Each end of a servo rotor needs a ring that closes the ends of the magnets and gives the balancing operator places to add small amounts of putty.

The ring sits on a 21.94 mm shaft seat and is glued to the end of a steel core 38.6 across. The magnets on that core reach radius 22.3, and it must not short their flux. The wrapped rotor is 45 across in a 46 bore, so the ring may not stand out beyond the wrap. On one side a 26 mm shaft collar bears on the front ring and must not cover the putty places. That collar stands 1.9 mm ahead of the core.

It turns at 3000 rpm at around 100 °C. Two per motor make 40,000 a year.

Because the ring touches the magnets' ends, steel would lead their flux round the air gap. Aluminium does not, and 5052-H32 sheet blanks cleanly. The whole part is a flat outline with holes, so one compound die makes it in a stroke, and tumbling takes the burr off.

The outside is 44.6 mm, level with the magnets' crowns and inside the wrap. The bore is 22 mm. Sheet of 1.9 mm fills the gap between core and collar.

Ten 3.5 mm holes stand on a 16.5 mm radius. There they clear the collar by 1.75 mm and still lie wholly over the steel core, which closes their floor and turns each hole into a cup. The holes are wider than the sheet is thick, which spares the punches.

A full cup of putty at 2 g/cm³ weighs 0.037 g and corrects about 0.6 g mm. The ring therefore trims small errors only; core and magnets must already be well centred.

The part in CadQuery (millimetres):

```python
"""Balancing ring."""

import cadquery as cq

CORE_SEAT_D = 22
POLES = 10
ROTOR_CORE_D = 38.6
MAGNET_CROWN = 3
BALANCE_T, BALANCE_HOLE, BALANCE_HOLE_R = 1.9, 3.5, 16.5  # holes for balancing putty

ring = (
    cq.Workplane("XY")
    .circle(ROTOR_CORE_D / 2 + MAGNET_CROWN)
    .circle(CORE_SEAT_D / 2)
    .extrude(BALANCE_T)
    .faces(">Z")
    .workplane(origin=(0, 0, BALANCE_T))
    .polarArray(BALANCE_HOLE_R, 0, 360, POLES)
    .hole(BALANCE_HOLE)
)

result = ring
```
